Four samples, each up to 7 mm across and 1.5 mm thick, travel on this removable carrier in a small vacuum chamber and are then viewed from above in an electron microscope. It is fixed on a 10 mm pedestal of the chamber's anodised aluminium body with a blind M4 thread, 6.8 mm deep and countersunk to 5.2 mm, in the middle of a 26 mm well; the closed lid is 4.5 mm above the pedestal's face. Users handle it with tweezers in a glovebox, gas has to be drawn out past its edge, beam charge must drain into the pedestal, and the samples may carry traces of electrolyte solvent. Yearly need: 100.

The carrier touches reactive samples and must conduct, so it is 316, passivated. It is turned with its stud in one piece, and the recesses are milled afterwards.

Four recesses, 8 mm across and 0.5 deep, sit on a 13 mm circle. Neighbours are 1.2 mm apart, and a 1.4 mm rim outside them gives a diameter of 23.8 mm. That leaves a 1.1 mm gap in the well for the gas. At 3 mm thickness there are 2 mm between recess floor and lid, enough for a 1.5 mm sample.

The M4 stud is 5 mm long with a relief 3 mm across under the disc, so the disc seats flat on the pedestal and makes contact there. As drawn, this contact does not drain the beam charge, because the pedestal's anodised skin insulates. Before the chamber is made, the body's drawing must call for the pedestal's 10 mm face to be masked in anodising and left bare, and likewise the ring under the body, 16 mm across inside and 32 mm outside, on which the chamber stands on its stage adapter. A 1 mm hole through the centre vents the blind thread, which would otherwise leak gas slowly into the vacuum. Two round notches in the rim, 4 mm across, let tweezers turn and lift it.

The part in CadQuery (millimetres):

```python
"""Sample holder."""

import cadquery as cq

BREAK = 0.2
BLEED_D = 1  # vents a blind hole
HOLDER_D = 23.8
HOLDER_T = 3
STUD_D = 4
STUD_L = 5
RELIEF_D = 3
RELIEF_W = 1.1
RECESS_D, RECESS_DEPTH, RECESS_PCD, RECESSES = 8, 0.5, 13, 4
NOTCH_D = 4  # for the tweezers that turn and lift it

holder = (
    cq.Workplane("XY", origin=(0, 0, -STUD_L))
    .circle(STUD_D / 2)
    .extrude(STUD_L - RELIEF_W)
    .faces("<Z")
    .edges()
    .chamfer((STUD_D - RELIEF_D) / 2)
    .faces(">Z")
    .workplane()
    .circle(RELIEF_D / 2)
    .extrude(RELIEF_W)
    .faces(">Z")
    .workplane()
    .circle(HOLDER_D / 2)
    .extrude(HOLDER_T)
    .edges(cq.selectors.RadiusNthSelector(-1))
    .chamfer(BREAK)
)
holder = holder.faces(">Z").workplane().hole(BLEED_D)
holder = (
    holder.faces(">Z")
    .workplane()
    .polarArray(RECESS_PCD / 2, 180 / RECESSES, 360, RECESSES)
    .hole(RECESS_D, RECESS_DEPTH)
)
holder = (
    holder.faces(">Z")
    .workplane()
    .polarArray(HOLDER_D / 2, 0, 360, 2)
    .hole(NOTCH_D)
)

result = holder
```
